Housing for the power board of a body-worn robot, carried on an elastic chest band. Datum: the board's middle; x across, y up.

- Board: 50 × 68 × 1.6 mm, with holes for 2.9 × 9.5 mm thread-forming screws on 43 × 61 mm. A tongue 18 mm wide reaches y = −42.4.
- Battery inlet on the tongue: 10.2 × 5.2 mm, lying on the board, mouth at y = −44.1. Its plug has the same section and is gripped by hand.
- Leads up to 4 mm wide leave upwards at x = −12, 0 and 12, and to the left at y = 18.5 and −19. They are plugged in from above.
- A 3 mm panel, made to suit later, will close the front. Its two switches reach 17 mm below its outer face.
- Room on the band: x = −32 to 34, 100 mm high.
- The board gives off about 2 W. One box is needed.

An open tray in PETG prints on its floor without support. It is 58 × 90 × 42 mm, with walls and floor of 2.4 mm, and the corners hold posts for the panel's screws.

The board stands on four bosses at 10 mm. The screws go 7.9 mm into them. The holes are 8.8 mm deep and leave 1.2 mm of floor. With the panel on, the switches' tabs end 28 mm above the outside of the floor, so about 16 mm stays free over the board for plugs.

The inlet's mouth lies within the lower wall's thickness, in a 13 × 10 mm window, so all but 1 mm of the plug's grip stays outside. The window's upper corners are cut off, which leaves the printer 8 mm to bridge.

The leads lie in notches 5 mm wide and 12 mm deep, open at the top, so they drop in with their plugs on. Six slots in the right wall let out the heat. Eight holes in the floor take the thread that sews the box to the band.

The model, in CadQuery:

```python
"""Switch box."""

import cadquery as cq

WALL = 2.4
FLOOR = 2.4
POST_D = 9
POST_IN = 4.5
BOSS_D = 7.5
SEW_D = 2
PILOT_D = 2.3
VENT, BRIDGE = 3, 8
BOX = (58, 90, 42)
POWER_HOLES = (43, 61)
POWER_BOSS = 10
BATTERY_INLET = (0, -31)
LOGIC_OUTLET = (-14, -19)
ADAPTER_HEADER = (-20, 18.5)
SERVO_HEADERS = [(x, 29) for x in (-12, 0, 12)]
NOTCH_DEPTH = 12


def corners(width, length):
    return [(x * width / 2, y * length / 2) for x in (-1, 1) for y in (-1, 1)]


def posts(width, length):
    return corners(width - 2 * POST_IN, length - 2 * POST_IN)


def make_tray(width, length, height, bosses, boss_top, boss_hole):
    """An open box with a screw post in each corner, bosses for a board, and sewing holes in its floor."""
    tray = (
        cq.Workplane("XY")
        .rect(width, length)
        .extrude(height)
        .edges("|Z")
        .fillet(POST_IN)
        .faces("<Z")
        .edges()
        .chamfer(0.4)
    )
    floor = cq.Workplane("XY", origin=(0, 0, FLOOR))
    corner_posts = (
        floor.pushPoints(corners(width, length))
        .rect(2 * POST_D, 2 * POST_D)
        .extrude(height)
        .edges("|Z")
        .fillet(POST_D / 2)
    )
    cavity = floor.rect(width - 2 * WALL, length - 2 * WALL).extrude(height).cut(corner_posts)
    pilots = cq.Workplane("XY", origin=(0, 0, height)).pushPoints(posts(width, length)).circle(PILOT_D / 2).extrude(-9)
    board = cq.Workplane("XY", origin=(0, 0, boss_top)).pushPoints(bosses)
    sewing = cq.Workplane("XY").rarray(8, length - 14, 4, 2).circle(SEW_D / 2).extrude(FLOOR)
    return (
        tray.cut(cavity)
        .cut(pilots)
        .union(board.circle(BOSS_D / 2).extrude(FLOOR - boss_top))
        .cut(board.circle(boss_hole / 2).extrude(1.2 - boss_top))
        .cut(sewing)
    )


def windows(wall, places, width, low, high):
    """Openings in a wall. A wide one has its upper corners cut off, so that the printer bridges it."""
    openings = (
        wall.pushPoints([(along, (low + high) / 2) for along in places])
        .rect(width, high - low)
        .extrude(-WALL)
    )
    if width > BRIDGE:
        across = cq.selectors.ParallelDirSelector(wall.plane.zDir)
        openings = openings.faces(">Z").edges(across).chamfer((width - BRIDGE) / 2)
    return openings


width, length, height = BOX
tray = make_tray(*BOX, corners(*POWER_HOLES), POWER_BOSS, PILOT_D)
front = cq.Workplane("XZ", origin=(0, -length / 2, 0))
side = cq.Workplane("YZ", origin=(width / 2, 0, 0))
rim = cq.Workplane("XY", origin=(0, 0, height))

result = (
    tray
    .cut(windows(front, BATTERY_INLET[:1], 13, POWER_BOSS, POWER_BOSS + 10))  # the battery's inlet stands in it
    .cut(
        rim.pushPoints([(x, length / 2) for x, _ in SERVO_HEADERS])  # the servos' leads
        .rect(5, 4 * WALL)
        .extrude(-NOTCH_DEPTH)
    )
    .cut(
        rim.pushPoints([(-width / 2, y) for _, y in (ADAPTER_HEADER, LOGIC_OUTLET)])
        .rect(4 * WALL, 5)
        .extrude(-NOTCH_DEPTH)
    )
    .cut(windows(side, range(-20, 21, 8), VENT, 14, 34))
)
```
